The outer link of a robot arm hangs from an elbow hub and carries a 6 kg tool load at a wrist 285 mm away. Heights are from its underside. The hub, 123 mm across and 132.8 mm over its top 2.8 mm, seats at 34 mm with a 92 mm spigot, six M5 on a 108 mm circle (±25, ±75, ±125° from the side away from the wrist) and a 5 mm dowel at 0°. At the wrist, two 30 x 42 x 7 bearings stand from 9 to 23 mm, over a 74 mm flange topping out at 6 mm and under a 68 mm pulley. Motor and countershaft plates, 82 mm wide, lie at 23 mm, 108.5 and 165.9 mm out, on M4 at y ±35, x ±16 and ±7; their belt drive reaches down to 5.8 mm. Cables pass lengthwise; the upper link sweeps at 59 mm. A 3 mm lid is let into the top on six M3, 55, 164 and 273 mm out and 7.5 mm from the edge. M3 also hold the bearings' keeper (four on a 50 mm circle), two slip-ring posts (250 mm out, y ±37), the motor's drive (218 mm out, y ±18) and a cable clamp (68 mm out, y ±10.5). A 2 mm notch at 90° marks the elbow's zero, and a 3 mm pin at y 30 sets the wrist's. 300 yearly.

Bearing seat, hub seat and both drive plates must stay true to each other, so I pocket the whole link from one 6061 plate and paint it. It is 58 mm high, 1 mm under the upper link, and narrows from 136 mm round the hub to 92 mm round the pulley.

The inside is cut in steps. A shelf at 23 mm carries the drive plates and is level with the top of the bearings. A channel 60 mm wide, floored at 10 mm, takes the cables between the plates' screws. Below the belt drive the floor drops to 4 mm, which clears it by 1.8 mm. Side walls are 4 mm, and corners of 10 mm radius suit a stout cutter.

The bearings go in from above onto a lip, with 0.3 mm of extra depth for a shim. Underneath, a 75 mm recess leaves a 0.5 mm gap round the flange to keep dust out. The hub's screws enter from below, with sunk heads.

The model, in CadQuery:

```python
"""Forearm."""

import math
import cadquery as cq

PITCH = {2.5: 0.45, 3: 0.5, 4: 0.7, 5: 0.8, 6: 1}  # ISO 261, coarse
CORE = {2.5: 2.05, 3: 2.5, 4: 3.3, 5: 4.2, 6: 5}
CLEAR = {2.5: 2.9, 3: 3.4, 4: 4.5, 5: 5.5, 6: 6.6}  # ISO 273, medium
SINK_D = {2.5: 5, 3: 6.5, 4: 8, 5: 9.5, 6: 11}
LEAD_IN = 0.5
SHIM_T = 0.3
CORNER = 10  # upright corners of deep pockets
LID_T = 3.04
RIM = 1.2
LID_EDGE = 7.5


def polar(radius, angle):
    return radius * math.cos(math.radians(angle)), radius * math.sin(math.radians(angle))


def ring(radius, angles, x=0):
    return [(x + u, v) for u, v in (polar(radius, a) for a in angles)]


def evenly(count, first=0):
    return [first + k * 360 / count for k in range(count)]


def both(*values):
    return [side * value for value in values for side in (1, -1)]


FORE_L = 285
JOINT_R = 68  # outside round the elbow, the same as the upper link's
MARK_W = 2
MARK_DEPTH = 2
MARK_H = 1.5
ELBOW_MARK = 90
ZERO_PIN_D, ZERO_PIN_Y, ZERO_PIN_HOLE = 3, 30, 6
HUB_Z = 34
HUB_R = 61.5
HUB_SPIGOT_R = 46
HUB_BOLT_R = 54
BOLT_ANGLES, SCALLOP_ANGLES, SCALLOP_R = both(25, 75, 125), both(50, 100), 49
DOWEL_D, DOWEL_L = 5, 12
FORE_H = 58
TIP_R = 46
FORE_LID_X = (-55, -164, -273)
HORN_X = -40
HORN_CORNER = 3.5
FORE_WALL, FORE_FLOOR, FORE_PAD, FORE_SHELF, CHANNEL_W, FORE_SINK = 4, 4, 10, 23, 60, 8
BOSS_IN, RIB_T = 11, 6  # lid bosses: how far they reach in from the outside, and their thickness
CHANNEL_END = -243
FORE_WELL = (-78, -192)
WRIST_DRIVE_X = -218
FORE_CLAMP_X = -68
DRIVE_PITCH = 36
CLAMP_PITCH = 21
FLANGE_R, FLANGE_OUT = 37, 4
MOTOR_SLOT_X = 16
MOTOR_SLOT_Y = 35
HTD3 = dict(pitch=3)
WRIST_BELT = dict(form=HTD3, driven=72, driver=15, teeth=125)
COUNTER_BELT = dict(form=HTD3, driven=40, driver=16, teeth=67)
FLANGE_T, LABYRINTH = 10, (0.5, 1)
WRIST_BEARING, WRIST_BEARING_Z, WRIST_LIP_D = (30, 42, 7), 9, 38.6  # 71806
KEEPER_BOLT_R = 25
TAB_X = 35
TAB_Y = 37
HOLDER_SLOT_X = 7


def pitch_r(form, teeth):
    return teeth * form["pitch"] / (2 * math.pi)


def span(belt):
    """Distance between the axes of a belt's pulleys."""
    r1, r2 = pitch_r(belt["form"], belt["driven"]), pitch_r(belt["form"], belt["driver"])
    slope = 0
    for _ in range(8):
        centres = (belt["teeth"] * belt["form"]["pitch"] - math.pi * (r1 + r2) - 2 * slope * (r1 - r2)) / (2 * math.cos(slope))
        slope = math.asin((r1 - r2) / centres)
    return centres


def flank(x):
    """Half the forearm's width at x."""
    slope = math.asin((JOINT_R - TIP_R) / FORE_L)
    return JOINT_R / math.cos(slope) + x * math.tan(slope)


COUNTER_X = span(WRIST_BELT) - FORE_L
WRIST_MOTOR_X = COUNTER_X + span(COUNTER_BELT)
HUB_BOLTS = ring(HUB_BOLT_R, BOLT_ANGLES)
FORE_LID_BOLTS = [(x, y) for x in FORE_LID_X for y in both(flank(x) - LID_EDGE)]
MOTOR_SLOTS = [(WRIST_MOTOR_X + x, y) for x in both(MOTOR_SLOT_X) for y in both(MOTOR_SLOT_Y)]
HOLDER_SLOTS = [(COUNTER_X + x, y) for x in both(HOLDER_SLOT_X) for y in both(MOTOR_SLOT_Y)]
DRIVE_BOLTS = [(WRIST_DRIVE_X, y) for y in both(DRIVE_PITCH / 2)]
CLAMP_BOLTS = [(FORE_CLAMP_X, y) for y in both(CLAMP_PITCH / 2)]
KEEPER_BOLTS = ring(KEEPER_BOLT_R, evenly(4, 45), -FORE_L)
TAB_POSTS = [(TAB_X - FORE_L, y) for y in both(TAB_Y)]


def drilled(body, points, z, d, depth):
    """Holes down from z, or up from it if the depth is negative."""
    return body.cut(cq.Workplane(origin=(0, 0, z)).pushPoints(points).circle(d / 2).extrude(-depth))


def tapped(body, points, z, size, depth):
    body = drilled(body, points, z, size, depth)
    return drilled(body, points, z, CORE[size], depth + 2 * PITCH[size])


def link(height, inset=0, between=None, r=CORNER):
    """The forearm from above, inset from its outside; between two x it is a bay with round corners."""
    r0, r1, slope = JOINT_R - inset, TIP_R - inset, math.degrees(math.asin((JOINT_R - TIP_R) / FORE_L))
    (x0, y0), (x1, y1) = polar(r0, 90 + slope), polar(r1, 90 + slope)
    body = (
        cq.Workplane()
        .moveTo(x0, -y0)
        .threePointArc((r0, 0), (x0, y0))
        .lineTo(x1 - FORE_L, y1)
        .threePointArc((-FORE_L - r1, 0), (x1 - FORE_L, -y1))
        .close()
        .extrude(height)
    )
    if between:
        slab = (
            cq.Workplane(origin=(sum(between) / 2, 0, 0))
            .rect(abs(between[1] - between[0]), 4 * JOINT_R)
            .extrude(height)
        )
        body = (
            body.intersect(slab)
            .edges("|Z")
            .filter(lambda e: any(abs(e.Center().x - x) < 0.001 for x in between))
            .fillet(r)
        )
    return body


def trough(xs, z):
    """A pocket as wide as the cable channel, between two x and up from z."""
    return (
        cq.Workplane(origin=(sum(xs) / 2, 0, z))
        .rect(abs(xs[1] - xs[0]), CHANNEL_W)
        .extrude(FORE_H)
        .edges("|Z")
        .fillet(CORNER)
    )


arm = link(FORE_H)
arm = drilled(arm, [(0, 0)], FORE_H, 2 * HUB_R + 1, FORE_H - HUB_Z)

# bays between the lid's bosses, and the way between them
ends = [*FORE_LID_X, -2 * FORE_L]
for near, far in zip(ends, ends[1:]):
    bay = link(FORE_H, FORE_WALL, (near - RIB_T / 2, far + RIB_T / 2))
    arm = arm.cut(bay.translate((0, 0, FORE_SHELF)))
way = link(FORE_H, BOSS_IN, (FORE_LID_X[0] - 2 * CORNER, -2 * FORE_L))
arm = arm.cut(way.translate((0, 0, FORE_SHELF)))

arm = arm.cut(trough((0, CHANNEL_END), FORE_PAD))  # cable channel

# wells under the hub and the first belt
arm = drilled(arm, [(0, 0)], FORE_H, 2 * HUB_SPIGOT_R, FORE_H - FORE_FLOOR)
arm = drilled(arm, ring(SCALLOP_R, SCALLOP_ANGLES), FORE_H, 2 * (HUB_R - SCALLOP_R), FORE_H - FORE_FLOOR)
arm = arm.cut(trough(FORE_WELL, FORE_FLOOR))

# seat of the lid, which ends in two horns beside the elbow
lid = link(LID_T, RIM, (HORN_X, -2 * FORE_L), HORN_CORNER)
arm = arm.cut(lid.translate((0, 0, FORE_H - LID_T)))
arm = drilled(arm, [(0, 0)], FORE_H, 2 * (JOINT_R - RIM), LID_T)

# hub bolts, from below, and dowel
arm = drilled(arm, HUB_BOLTS, 0, CLEAR[5], -HUB_Z)
arm = drilled(arm, HUB_BOLTS, 0, SINK_D[5], -FORE_SINK)
arm = drilled(arm, [(HUB_BOLT_R, 0)], HUB_Z, DOWEL_D, DOWEL_L / 2 + 1)

# wrist: an H7 seat with its lead-in, the lip and the flange's recess
wrist = [(-FORE_L, 0)]
seat_r = WRIST_BEARING[1] / 2
arm = drilled(arm, wrist, FORE_SHELF, WRIST_BEARING[1], FORE_SHELF - WRIST_BEARING_Z + SHIM_T)
arm = arm.cut(
    cq.Workplane(obj=cq.Solid.makeCone(seat_r, seat_r + LEAD_IN, LEAD_IN, pnt=cq.Vector(-FORE_L, 0, FORE_SHELF - LEAD_IN)))
)
arm = drilled(arm, wrist, FORE_SHELF, WRIST_LIP_D, FORE_SHELF)
recess = FLANGE_T - FLANGE_OUT + LABYRINTH[1]
arm = drilled(arm, wrist, 0, 2 * (FLANGE_R + LABYRINTH[0]), -recess)

arm = tapped(arm, MOTOR_SLOTS + HOLDER_SLOTS, FORE_SHELF, 4, 9)
arm = tapped(arm, KEEPER_BOLTS + TAB_POSTS, FORE_SHELF, 3, 8)
arm = tapped(arm, DRIVE_BOLTS + CLAMP_BOLTS, FORE_PAD, 3, 6.5)
arm = tapped(arm, FORE_LID_BOLTS, FORE_H - LID_T, 3, 6.5)

# a notch in the rim of the elbow
arm = arm.cut(
    cq.Workplane(origin=(0, 0, FORE_H))
    .pushPoints([polar(JOINT_R, ELBOW_MARK)])
    .slot2D(2 * MARK_DEPTH, MARK_W, ELBOW_MARK)
    .extrude(-MARK_H)
)
arm = drilled(arm, [(-FORE_L, ZERO_PIN_Y)], recess, ZERO_PIN_D, -ZERO_PIN_HOLE)

result = arm
```
